The white hand grip of a faucet lever is yours. It fills the space between two metal cups, each 15.4 mm across, whose faces are 52.6 mm apart. Take the cup nearest the handle's centre as zero.

From each cup a spigot, 12 mm across and 2 mm long, points toward the grip. On each spigot lies a soft washer, 12 mm outside, 8.2 mm inside and 1 mm thick. Endways, these two washers are all that the grip may bear on. A metal rod 7.94 mm across runs through the middle from cup to cup and takes the lever's bending and the clamping tension, so the grip sees only light end pressure and the hand: 20 N normally, 100 N when abused.

It must be comfortable and not slip out of a soapy hand. Hot splashes and cleaners are normal. 40,000 a year.

With the rod taking the bending, the grip can be a hard white plastic chosen for its surface. It is pressed in melamine.

At 52 mm long it leaves 0.3 mm to each cup. Recesses 12.4 mm across and 2.7 mm deep take the spigots and washers, so the washers carry it endways and its rims stay off the cups. A 1.6 mm rim remains round each recess.

The outside swells from 15.6 mm at the ends to 23.4 mm, placed 39.5 mm from the inner end. That puts the fullest part toward the lever's tip, where it stops a wet hand sliding off.

The mould parts at this widest line. The hole is narrowest there too, at 8.4 mm, and opens toward both ends so that the core pins draw; it clears the rod by 0.23 mm a side. The section is 7.5 mm thick at that point, which lengthens the cure.

The model, in FreeCAD:

```python
"""Grip. z = 0 is its inner end, 0.3 mm out from the face of the cup nearest the handle's centre; z runs toward the lever's tip."""

import math

import FreeCAD as App
import Part
from FreeCAD import Vector

CUP_D = 15.4
GRIP_L = 52
GRIP_D = 23.4
GRIP_WIDEST = 39.5
GRIP_BORE = 8.4
GRIP_RECESS_D = 12.4
SPIGOT_L = 2
WASHER_T = 1
GRIP_GAP = 0.3  # the grip bears on its washers only


def radius_arc(start, end, radius):
    """Minor arc in the XZ plane; bulges toward the axis for radius > 0, outward for radius < 0."""
    chord = end - start
    sag = abs(radius) - math.sqrt(radius**2 - (chord.Length / 2) ** 2)
    side = Vector(-chord.z, 0, chord.x).normalize()
    middle = (start + end) * 0.5 + side * math.copysign(sag, radius)
    return Part.Arc(start, middle, end).toShape()


end, hole, recess = CUP_D / 2 + 0.1, GRIP_BORE / 2, SPIGOT_L + WASHER_T - GRIP_GAP
points = [
    Vector(hole + 0.7, 0, 0),
    Vector(end, 0, 0),
    Vector(10.6, 0, 28),
    Vector(GRIP_D / 2, 0, GRIP_WIDEST),
    Vector(end, 0, GRIP_L),
    Vector(hole + 0.3, 0, GRIP_L),
    Vector(hole, 0, GRIP_WIDEST),
]
profile = Part.Wire(
    [
        Part.LineSegment(points[0], points[1]).toShape(),
        radius_arc(points[1], points[2], 190),
        radius_arc(points[2], points[3], -61),
        radius_arc(points[3], points[4], -22.5),
        Part.LineSegment(points[4], points[5]).toShape(),
        Part.LineSegment(points[5], points[6]).toShape(),
        Part.LineSegment(points[6], points[0]).toShape(),
    ]
)
grip = Part.Face(profile).revolve(Vector(0, 0, 0), Vector(0, 0, 1), 360)
for start in (0, GRIP_L - recess):  # for washer and spigot
    grip = grip.cut(Part.makeCylinder(GRIP_RECESS_D / 2, recess, Vector(0, 0, start)))

result = grip
Part.show(result)
```
